- Top member of the upright frame that divides a cabinet into two bays. The cabinet's top rests on it between the two sides.
- The frame is 377 mm deep over its two posts, which are 16 mm square tube with their upper ends cut at 45 degrees. Their open ends must be closed against rain.
- Distances from the frame's front face: two M6 bolts pass upward at 80 and 320 mm, on the rail's centre line, into threads in a bar above. Their heads are below.
- The bar bears on the rail through a flat ring 13 mm across round each bolt.
- The two frames can be out of line by 0.8 mm.
- Load: 200 N downward, shared by the rings.
- Yearly need: 10,000.

I take 16 x 16 x 1 mm S235 tube, 377 mm long, with both ends mitred to meet the posts. The welded corners then leave no tube end open. With 1.5 mm corners the tube has a flat 13 mm wide, which just seats the rings.

Each bolt passes through plain 8 mm holes in the upper and lower walls. That gives an M6 bolt about 0.9 mm of float after powder coating, enough for the misalignment.

The holes are the weak sections. With 100 N at each bolt, the moment at the front one is about 6.7 N·m, or 43 MPa with both walls drilled. S235 yields at 235 MPa, so nothing heavier is needed.

CAD program (FreeCAD, mm):

```python
"""Divider top rail. The origin is at its middle; x runs from front to rear, and y points down."""

import FreeCAD as App
import Part
from FreeCAD import Vector

BIG, SMALL = 20, 16  # the square tubes of the frames
WALL, CORNER = 1, 1.5  # their wall and outside corner radius
WICKER = 1.5  # thickness of the weave
DEPTH = 400
GAP = 2 * WICKER  # between two frames: the bolts draw weave against weave
INNER_D = DEPTH - BIG - GAP
BOLT_HOLE = 8
BOLT_ROW = [-120, 120]  # from the middle of the depth
INNER_ROW = [y + (DEPTH - INNER_D) / 2 for y in BOLT_ROW]  # the same, on an inner panel


def rounded_bar(side, radius):
    """Square bar along x, centred on the origin, with its long edges rounded."""
    box = Part.makeBox(INNER_D, side, side, Vector(-INNER_D / 2, -side / 2, -side / 2))
    return box.makeFillet(radius, [e for e in box.Edges if e.Length > 2 * side])


# Square tube along x, with +y inside a mitred frame
bore = rounded_bar(SMALL - 2 * WALL, CORNER - WALL)
bar = rounded_bar(SMALL, CORNER).cut(bore)

outline = Part.makePolygon(
    [
        Vector(-INNER_D / 2, -SMALL / 2, -SMALL),
        Vector(INNER_D / 2, -SMALL / 2, -SMALL),
        Vector(INNER_D / 2 - SMALL, SMALL / 2, -SMALL),
        Vector(-INNER_D / 2 + SMALL, SMALL / 2, -SMALL),
        Vector(-INNER_D / 2, -SMALL / 2, -SMALL),
    ]
)
mitred = Part.Face(outline).extrude(Vector(0, 0, 2 * SMALL))

bolt_holes = [
    Part.makeCylinder(BOLT_HOLE / 2, 2 * SMALL, Vector(x, -SMALL, 0), Vector(0, 1, 0))
    for x in INNER_ROW
]

result = bar.common(mitred).cut(bolt_holes)
Part.show(result)
```
